We need a seat for the petrol engine of a tracked slope mower. Datum: x = 0 under the crankshaft, rearward positive; y = 0 on the machine's centre line, right positive; z = 0 on top of the steel floor that carries the seat.

The engine's flat base must lie at z = 29. It has four M10 threads, open downward, at x = ±98 and y = -100 and -2. To fit and tension its belt, the engine must slide 35 mm forward and 17 mm rearward from there, then be clamped. The floor has a 92 × 40 mm spanner opening under each bolt.

A lug for the tensioning screw stands on the seat at x = -170 to -160 and y = 0 to 40. Keep left of y = 90.

Engine and clutch weigh about 50 kg, the belt pulls forward with up to 1.7 kN, and the machine works on 45 degree banks in the wet. 300 a year.

The four seats must stay in one plane while the engine slides, so I make them one piece: an upturned channel, laser-cut and folded from 4 mm S235 and welded to the floor along both legs. Its top is at 29 mm, which leaves 25 mm underneath for bolt heads that are reached through the floor.

The legs' outer faces are at y = -150 and 50, about 50 mm outside the bolts, so the engine has a wide stance on a side slope. The bed runs from x = -178 to 135. The front end is longer because it carries the screw's lug.

Each bolt gets a slot 11 mm wide with 52 mm between its end centres, exactly the 35 + 17 mm of travel. A 90 × 140 mm window with 15 mm corners lies between the slots and leaves about 21 mm of sheet to each. The bed is powder-coated after welding.

CAD program (build123d, mm):

```python
"""Engine bed. x and y are the brief's, but z starts 203 mm lower: the floor's top is at z = 203 and the engine's base at z = 232."""

from math import radians, sin, tan
from build123d import *

TUB_Z = (200, 383)
TUB_T = 3
FLOOR = TUB_Z[0] + TUB_T
WALL_T = 4
CRANK = (-185, 365)
CRANK_HEIGHT = 133
ENGINE_BASE = [(x, y) for x in (-98, 98) for y in (-100, -2)]  # four M10 on 196 x 98
BED_X, BED_Y, BED_WINDOW = (-178, 135), (-150, 50), (90, 140)
ENGINE_TRAVEL = (-35, 17)
CLEAR = {3: 3.4, 4: 4.5, 6: 6.6, 8: 9, 10: 11, 12: 13}


def outline(*corners):
    """A flat face through corners (x, y), or (x, y, radius) where they are rounded."""
    points, runs = [Vector(c[0], c[1]) for c in corners], []
    for k, here in enumerate(points):
        back, on = (points[k - 1] - here).normalized(), (points[(k + 1) % len(points)] - here).normalized()
        radius, half = corners[k][2] if len(corners[k]) > 2 else 0, radians(back.get_angle(on)) / 2
        reach = radius / tan(half)
        runs.append((here + back * reach, here + (back + on).normalized() * (radius / sin(half) - radius), here + on * reach) if radius else (here,))
    edges = []
    for run, after in zip(runs, runs[1:] + runs[:1]):
        if len(run) == 3:
            edges.append(Edge.make_three_point_arc(*run))
        if (after[0] - run[-1]).length > 1e-6:
            edges.append(Edge.make_line(run[-1], after[0]))
    return Face(Wire(edges))


def beside(path, t):
    """The corners of a path that runs t to the left of the given one."""
    points = [Vector(*p) for p in path]
    lefts = [Vector(0, 0, 1).cross(b - a).normalized() for a, b in zip(points, points[1:])]
    shifts = [(a + b) * (t / (1 + a.dot(b))) for a, b in zip(lefts[:1] + lefts, lefts + lefts[-1:])]
    return [((p + s).X, (p + s).Y) for p, s in zip(points, shifts)]


def folded(path, t, *radii):
    """The section of a sheet that lies to the left of path, bent with these inside radii; the last one holds for all further bends."""
    other, near, far = beside(path, t), [], []
    for k in range(1, len(path) - 1):
        r = radii[min(k, len(radii)) - 1]
        left = (Vector(*path[k]) - Vector(*path[k - 1])).cross(Vector(*path[k + 1]) - Vector(*path[k])).Z > 0
        near.append((*path[k], r + t * left))
        far.append((*other[k], r + t * (not left)))
    return outline(path[0], *near, path[-1], other[-1], *far[::-1], other[0])


BED_TOP = CRANK[1] - CRANK_HEIGHT

with BuildPart() as part:
    with BuildSketch(Plane.YZ.offset(BED_X[0])):
        add(folded([(BED_Y[1], FLOOR), (BED_Y[1], BED_TOP), (BED_Y[0], BED_TOP), (BED_Y[0], FLOOR)], WALL_T, WALL_T))
    extrude(amount=BED_X[1] - BED_X[0])
    with BuildSketch(Plane.XY.offset(BED_TOP)):
        with Locations(*((x + sum(ENGINE_TRAVEL) / 2, y) for x, y in ENGINE_BASE)):
            SlotCenterToCenter(ENGINE_TRAVEL[1] - ENGINE_TRAVEL[0], CLEAR[10])  # the engine slides to tension its belt
        with Locations((sum(ENGINE_TRAVEL) / 2, sum(BED_Y) / 2)):
            RectangleRounded(*BED_WINDOW, 15)
    extrude(amount=-WALL_T, mode=Mode.SUBTRACT)

result = part.part
```
